This bracket carries the wire feeder behind a welding robot's elbow. Measure from the elbow axis: x to the rear, y across, z up.

- Support: a machined box top at z = 100, ending at x = 180, with M6 threads at x = 140 and 168, y = −32 and 8. A cable gland on it reaches back to x = 121.
- Feeder: its flat side lies at y = 30 and its body on the −y side, down to z = 118. M6 threads at (x, z) = (190, 196), (290, 196) and (290, 130). A power stud and a gas elbow stand out of that side near x = 150, above z = 210.
- Gas valve, 0.65 kg: hangs under z = 100, with M6 threads at x = 340 and 376, y = 7.

Feeder and lines weigh 6 kg, centred near x = 270; allow for stops at 3 g. Spatter falls on it. 400 a year.

The support is horizontal and the feeder's face is vertical, so one sheet with one bend joins them: a shelf on the box and a wall behind the feeder. It is 5 mm S235, laser-cut, bent to a 5 mm inner radius and powder coated. A casting would need a pattern for a shape that sheet gives directly.

The shelf starts at x = 124, clear of the gland, and runs to 392 to reach the valve. Most of it overhangs the box. A flat strip would nod there, so the bend continues along the whole length as a lip up to z = 132. With it the section is some forty times as stiff as the flat shelf. At the edge of the box, 6 kg at 3 g on a 90 mm lever plus the valve make about 19 N m, or roughly 14 MPa.

The wall rises to z = 210 only between x = 176 and 304, which takes in the three feeder screws and leaves the stud and gas elbow free. Past the feeder's screws the shelf narrows to what the valve needs.

The part in build123d (millimetres):

```python
"""Feeder bracket."""

from functools import cache
from build123d import *

CLEARANCE = {3: 3.4, 4: 4.5, 5: 5.5, 6: 6.6, 8: 9, 10: 11, 16: 18}
JUNCTION_TOP = 100
BRACKET_T, BRACKET_X, BRACKET_Y, BRACKET_WALL, BRACKET_TOP, BRACKET_LIP = 5, (124, 392), (-46, 30), (176, 304), 210, 132
BRACKET_SCREWS, FEEDER_SCREWS = [(x, y) for x in (140, 168) for y in (-32, 8)], [(190, 196), (290, 196), (290, 130)]
MANIFOLD_X = 358


def on_y(x, y, z, way=1):
    return Plane((x, y, z), x_dir=(1, 0, 0), z_dir=(0, way, 0))


def outline(points):
    """A polygon; a third number rounds that corner."""
    with BuildSketch() as sketch:
        Polygon(*[p[:2] for p in points], align=None)
        for x, y, *r in points:
            if r and r[0]:
                fillet(sketch.vertices().sort_by_distance((x, y, 0))[0], r[0])
    return upright(sketch.face())


def upright(face):
    return face if face.normal_at().Z > 0 else -face


def plate(face, thickness, holes=(), windows=()):
    """A flat blank on z = 0; holes are (x, y, d)."""
    with BuildPart() as blank:
        with BuildSketch():
            add(face)
            for x, y, d in holes:
                with Locations((x, y)):
                    Circle(d / 2, mode=Mode.SUBTRACT)
            for window in windows:
                add(window, mode=Mode.SUBTRACT)
        extrude(amount=thickness)
    return blank.part


MANIFOLD_SCREWS = [(MANIFOLD_X + k * 18, 7) for k in (-1, 1)]


def bracket_shelf():
    (x0, x1), near, root = BRACKET_X, BRACKET_Y[0], BRACKET_Y[1] - BRACKET_T
    side = [(x0, near, 5), (300, near, 12), (310, -6, 12), (x1, -6, 5), (x1, root), (x0, root)]
    return plate(outline(side), BRACKET_T, [(x, y, CLEARANCE[6]) for x, y in BRACKET_SCREWS + MANIFOLD_SCREWS])


def bracket_wall():
    """Carries the feeder, and runs on as a lip that stiffens the shelf from end to end."""
    (x0, x1), (w0, w1), root = BRACKET_X, BRACKET_WALL, JUNCTION_TOP + 2 * BRACKET_T
    side = [(x0, root), (x1, root), (x1, BRACKET_LIP, 8), (w1, BRACKET_LIP, 10), (w1, BRACKET_TOP, 8), (w0, BRACKET_TOP, 8), (w0, BRACKET_LIP, 10), (x0, BRACKET_LIP, 8)]
    return plate(outline(side), BRACKET_T, [(x, z, CLEARANCE[6]) for x, z in FEEDER_SCREWS])


@cache
def make_feeder_bracket():
    t, far, z = BRACKET_T, BRACKET_Y[1], JUNCTION_TOP
    with BuildPart() as bracket:
        add(bracket_shelf().moved(Pos(0, 0, z)))
        with BuildSketch(Plane.YZ.offset(BRACKET_X[0])):
            with BuildLine():
                inner = CenterArc((far - t, z + 2 * t), t, -90, 90)
                outer = CenterArc((far - t, z + 2 * t), 2 * t, -90, 90)
                Line(inner @ 0, outer @ 0)
                Line(inner @ 1, outer @ 1)
            make_face()
        extrude(amount=BRACKET_X[1] - BRACKET_X[0])
        add(bracket_wall().moved(on_y(0, far + t, 0, -1).location))
    return bracket.part


result = make_feeder_bracket()
```
